- Moves three contact bridges of a 600 V switch together, 4.2 mm towards the panel. One per switch, 20,000 a year.
- Datum: switch axis at the panel; x across, z outwards; positions when off.
- Bridges at x 0 and ±15.8: copper 8.6 wide, 1.9 thick, with a waist 6.6 wide and 6.4 long; underside at z 16.7. They touch after 3.3 mm and must then give way.
- A 5.5 mm spring, 9.5 long, presses on each bridge with up to 14 N.
- Return springs, 5.4 mm across, stand at x ±15.8 in 8.5 mm housing bores down to z 3.3.
- Cam: two ribs, radius 9.7 to 12.3, z 34.8 to 36.8, push with 54 N in all. They must also be able to pull the carrier back from welded contacts. Above them the cam's disc, radius 14.5, begins at z 40.6; its hub, radius 9.7, reaches down to z 30.4.
- The housing's 2 mm partitions at x ±7.9 are slotted for the carrier; arcs must not pass.
- Flank windows, 18 x 4.5 at z 28.1, must stay covered. Through them the carrier drives an auxiliary switch on either side.

Sliding fits and arcs nearby decide the material: PBT-GF30 V0 takes up little moisture, so the fits hold.

Each bridge has a window in a 6 mm thick frame. It goes in where the window is 8.9 mm wide and drops with its waist into the 6.9 mm part, which locates it without a fastener. The spring above it sits round a pip.

Two 8 mm cups run in the housing's bores. They guide the carrier and put insulation between the return springs and the contacts.

Noses take the cam's push. Above them, horns 12 mm wide hold two hardened 2 x 12 mm pins, moulded in, because pulling on a weld loads a small spot hard.

Hoods straddle the partitions and shut their slots. The side flags are 9.9 mm high: 4.5 of window, 4.2 of stroke and 1.2 spare, so the windows stay covered at both ends of travel. But plain flags would give an auxiliary switch nothing to catch, as no edge of a flag ever comes into its window: the lower edge stays 0.7 mm below it when off, the upper edge 0.5 mm above it when on. So each flag has a groove along its outer face, 0.8 mm deep, from z 28.8 to 31.5; a finger 1.2 mm high has 1.5 mm of play there, so it moves 2.7 mm and stays within the window. The 0.7 mm left behind the groove keeps the window covered.

CAD program (CadQuery, mm):

```python
"""Contact carrier."""

import cadquery as cq

PITCH, WALL, DRAFT = 15.8, 2, 0.6
POLES, PARTITIONS, STUDS = (-PITCH, 0, PITCH), (-PITCH / 2, PITCH / 2), (-PITCH, PITCH)
BOTH = (1, -1)
WIDTH = 50.5
RAIL_Z = 7.5
FLOOR_Z = RAIL_Z + WALL
STUD_Z = 1.3
WINDOW_H = 4.5
CONTACT_T = 1.9
TIP_H = 1
GAP = 3.3
WIPE = 0.9
STROKE = GAP + WIPE
BRIDGE_W = 8.6
WAIST_W = 6.6
PIP_D = 3.2
BRIDGE_Z = FLOOR_Z + CONTACT_T + 2 * TIP_H + GAP
CARRIER_T, CARRIER_FOOT_Z, BAR_Z, FLAG_L = 6, BRIDGE_Z - 1.8, (26.1, 30.1), 19
SEAT_Z = BAR_Z[1] - WALL
CUP_D, CUP_Z, HOOD_L, HOOD_Z, HORN_W = 8, (8.1, BRIDGE_Z - 0.5), 23.6, 19.5, 12
CAM_R = 14.5
HUB_R = 9.7
LAND_Z = 34.8
PIN_D, PIN_X, PIN_Z = 2, HUB_R + 0.4, 39.3
RETURN_SPRING = (0.5, 5.4, 9, 16.6, CARRIER_FOOT_Z - STUD_Z - WALL)


def bars(spots, width, z, length, taper=0):
    """Bars along Y, from z[0] to z[1]; with a taper they narrow towards both ends."""
    return (
        cq.Workplane("XZ")
        .pushPoints([(x, (z[0] + z[1]) / 2) for x in spots])
        .rect(width, z[1] - z[0])
        .extrude(length / 2, both=True, taper=taper)
    )


def post(d, spots, z):
    """Drafted round posts or holes."""
    return (
        cq.Workplane("XY", origin=(0, 0, z[0]))
        .pushPoints(spots)
        .circle(d / 2)
        .extrude(z[1] - z[0], taper=DRAFT)
    )


nose_r, flag_x, horn_x = 1.2, WIDTH / 2 - 3.75, CAM_R + 2.2

carrier = (
    bars([0], 2 * flag_x, BAR_Z, CARRIER_T)
    .union(bars(POLES, BRIDGE_W + 3.2, (CARRIER_FOOT_Z, BAR_Z[1]), CARRIER_T))
    # the bridge goes in at the wide part and drops into the narrow one
    .cut(bars(POLES, WAIST_W + 0.3, (BRIDGE_Z, SEAT_Z), CARRIER_T))
    .cut(bars(POLES, BRIDGE_W + 0.3, (BRIDGE_Z + 3.2, SEAT_Z), CARRIER_T))
)

# flags close the side windows and drive an auxiliary switch
flag_h = WINDOW_H + STROKE + 1.2
flag_z = (BAR_Z[1] - flag_h / 2, BAR_Z[1] + flag_h / 2)
rib_z = (BAR_Z[1] - 1.6, BAR_Z[1])
carrier = carrier.union(bars([s * flag_x for s in BOTH], 1.5, flag_z, FLAG_L, DRAFT))
carrier = carrier.union(bars([s * (flag_x - 1) for s in BOTH], 2, rib_z, FLAG_L, DRAFT))

# grooves for the auxiliary switch's finger; they widen towards both ends, to leave the mould
groove_z, groove_depth, groove_y = (28.8, 31.5), 0.8, FLAG_L / 2 + 0.5
groove_low = [(-groove_y, groove_z[0] - 0.1), (0, groove_z[0]), (groove_y, groove_z[0] - 0.1)]
groove_high = [(groove_y, groove_z[1] + 0.1), (0, groove_z[1]), (-groove_y, groove_z[1] + 0.1)]
for s in BOTH:
    groove = (
        cq.Workplane("YZ", origin=(s * (flag_x + 0.75 - groove_depth), 0, 0))
        .polyline(groove_low + groove_high)
        .close()
        .extrude(s * 2)
    )
    carrier = carrier.cut(groove)

# a hood over each pole; its cheeks shut the slots in the partitions
slot_w, cheek_w = WALL + 1, 1.3
hood_x = (PITCH / 2 + slot_w / 2, flag_x - 1.1)
cheeks = [x + s * (slot_w + cheek_w) / 2 for x in PARTITIONS for s in BOTH]
carrier = (
    carrier.union(bars([0], PITCH - slot_w, rib_z, HOOD_L, DRAFT))
    .union(bars([s * sum(hood_x) / 2 for s in BOTH], hood_x[1] - hood_x[0], rib_z, HOOD_L, DRAFT))
    .union(bars(cheeks, cheek_w, (HOOD_Z, BAR_Z[1]), HOOD_L, DRAFT))
)

# horns hold the pins by which the cam can tear welded contacts open
carrier = carrier.union(
    bars([s * horn_x for s in BOTH], 3.6, (BAR_Z[1] - 1, PIN_Z), HORN_W, DRAFT)
).union(
    bars([s * (horn_x + 1.5) for s in BOTH], 6.6, (PIN_Z - 2.3, PIN_Z + 2.3), CARRIER_T)
)

for s in BOTH:  # noses, on which the cam pushes
    nose = (
        cq.Workplane("YZ", origin=(s * horn_x, 0, (SEAT_Z + 0.2 + LAND_Z) / 2))
        .slot2D(LAND_Z - SEAT_Z - 0.2, 2 * nose_r, 90)
        .extrude(-s * (horn_x - PIN_X))
    )
    carrier = carrier.union(nose)

# moulded in
pins = cq.Workplane("YZ", origin=(0, 0, PIN_Z)).circle(PIN_D / 2).extrude(WIDTH / 2, both=True)
carrier = carrier.cut(pins)
carrier = carrier.union(post(PIP_D, [(x, 0) for x in POLES], (SEAT_Z, SEAT_Z - 1.2)))

# Cups run in the housing's bores: they guide the carrier and screen the return springs from the contacts
cups = (
    cq.Workplane("XY", origin=(0, 0, CUP_Z[0]))
    .pushPoints([(x, 0) for x in STUDS])
    .circle(CUP_D / 2)
    .extrude(CUP_Z[1] - CUP_Z[0])
    .faces("<Z")
    .edges()
    .chamfer(0.4)
)
carrier = carrier.union(cups)
carrier = carrier.cut(
    post(RETURN_SPRING[1] + 0.5, [(x, 0) for x in STUDS], (CUP_Z[0], CARRIER_FOOT_Z))
)

result = carrier
```
